Wanted: a bright round ear for a toy robot that children assemble. Each robot wears two, so 40,000 a year.

Datum is the end face of the spacer that carries it:
- The spacer is a hexagon bar, 5 mm across flats, with an M3 thread 7 mm deep in its end.
- One M3 × 6 screw holds the ear. Its head is 6.3 mm in diameter and 1.9 mm high, and may not stand proud of the ear's face.
- The neighbouring ear's centre is 50 mm away, and the two must not touch.
- A 1 N knock at the edge must not spin it on the spacer.
- Children can screw small kit parts to it with M3 screws. The parts' holes are 10 mm apart, some 3.2 mm wide and some tapped M3.
- The edge that hands meet is rounded.

Colour, rounded edges and a keyed hub in one piece point to moulded ABS, parted at the flat back and gated at the rim.

The disc is 41 mm across, which leaves 9 mm to its neighbour. Its web is 2.1 mm, and a rim and three waisted pads stand 0.5 mm higher round the screw holes. The front edge has a 0.8 mm radius.

A screw alone could let the disc turn, so a hub on the back reaches 3 mm over the spacer with a hexagon socket 5.15 mm across flats. A cone at its mouth leads it on. The knock's 1 × 20.5 = 20.5 N mm goes into the flats.

The screw clamps a 1.1 mm floor. Its head lies in a 7.6 mm bore and ends level with the rim, 3.0 mm from the datum, while 4.9 mm of screw enters the spacer.

Six 3.2 mm holes in three pairs lie on a 12.4 mm radius. The angle within a pair is 47.6°, which sets its two holes 2 × 12.4 × sin 23.8° = 10.0 mm apart, like the kit's. A round 50° would set them 10.48 mm apart, 0.48 mm more than the kit's; full-size M3 screws make up only 0.2 mm of that in a part with tapped holes and 0.4 mm in one with 3.2 mm holes, so the second screw would not go in. Three shallow notches mark the edge.

CAD program (CadQuery, mm):

```python
"""Disc."""

import math
import cadquery as cq

HOLE = 3.2  # clearance for M3
DISC_D, DISC_RIM_D, DISC_EDGE_R = 41, 36.4, 0.8
DISC_BACK, DISC_WEB, DISC_RELIEF = 0.4, 2.1, 0.5  # from the standoff's end; web; height of rim and pads
DISC_HOLE_R, DISC_PAIR, DISC_PAD_R, DISC_WAIST = 12.4, 47.6, 3.9, 4.6  # hole circle, degrees within a pair (sets its holes 10 apart), pad, its neck
DISC_BORE_D, DISC_FLOOR, DISC_NOTCH_W, DISC_NOTCH = 7.6, 1.1, 2.6, 0.3
DISC_HUB_D, DISC_SOCKET, DISC_SOCKET_AF = 10, 3, 5.15  # hexagon socket that keys it on the standoff


def row(count, pitch):
    return [(k - (count - 1) / 2) * pitch for k in range(count)]


def polar(radius, degrees):
    return radius * math.cos(math.radians(degrees)), radius * math.sin(math.radians(degrees))


def turned(*profile):
    """A solid of revolution about z from its (radius, height) corners."""
    return cq.Workplane("XZ").polyline(profile).close().revolve(360, (0, 0, 0), (0, 1, 0))


def disc_pad():
    """The waisted pad round one pair of holes, which lie along y."""
    half = DISC_HOLE_R * math.sin(math.radians(DISC_PAIR / 2))
    neck = DISC_WAIST / 2
    hollow = (half**2 + neck**2 - DISC_PAD_R**2) / (2 * (DISC_PAD_R - neck))
    share = DISC_PAD_R / (DISC_PAD_R + hollow)
    x, y = (neck + hollow) * share, half * (1 - share)
    return (
        cq.Workplane("XY")
        .moveTo(x, y)
        .threePointArc((0, half + DISC_PAD_R), (-x, y))
        .threePointArc((-neck, 0), (-x, -y))
        .threePointArc((0, -half - DISC_PAD_R), (x, -y))
        .threePointArc((neck, 0), (x, y))
        .close()
        .extrude(DISC_RELIEF)
    )


face = DISC_BACK + DISC_WEB
disc = (
    cq.Workplane("XY", origin=(0, 0, DISC_BACK))
    .circle(DISC_D / 2)
    .extrude(DISC_WEB + DISC_RELIEF)
    .faces(">Z")
    .edges()
    .fillet(DISC_EDGE_R)
)

relief = cq.Workplane("XY", origin=(0, 0, face)).circle(DISC_RIM_D / 2).extrude(DISC_RELIEF)
pad = disc_pad().translate((DISC_HOLE_R * math.cos(math.radians(DISC_PAIR / 2)), 0, face))
for angle in (0, 120, 240):
    relief = relief.cut(pad.rotate((0, 0, 0), (0, 0, 1), angle))
disc = disc.cut(relief)

notches = (
    cq.Workplane("XY")
    .polarArray(DISC_D / 2, 0, 360, 3)
    .rect(2 * DISC_NOTCH, DISC_NOTCH_W)
    .extrude(2 * face, both=True)
)
disc = disc.cut(notches)

hub_end_r = DISC_HUB_D / 2 - (DISC_BACK + DISC_SOCKET) * math.tan(math.radians(2))
disc = disc.union(turned((0, -DISC_SOCKET), (hub_end_r, -DISC_SOCKET), (DISC_HUB_D / 2, DISC_BACK), (0, DISC_BACK)))
socket = cq.Workplane("XY").polygon(6, DISC_SOCKET_AF / math.cos(math.radians(30))).extrude(-DISC_SOCKET)
disc = disc.cut(socket)
disc = disc.cut(turned((0, -DISC_SOCKET), (3.3, -DISC_SOCKET), (2.5, 0.8 - DISC_SOCKET), (0, 0.8 - DISC_SOCKET)))  # lead-in

bore = cq.Workplane("XY", origin=(0, 0, DISC_FLOOR)).circle(DISC_BORE_D / 2).extrude(face)
disc = disc.cut(bore)
holes = (
    cq.Workplane("XY")
    .pushPoints([(0, 0)] + [polar(DISC_HOLE_R, pair + a) for pair in (0, 120, 240) for a in row(2, DISC_PAIR)])
    .circle(HOLE / 2)
    .extrude(2 * face, both=True)
)
disc = disc.cut(holes)

result = disc
```
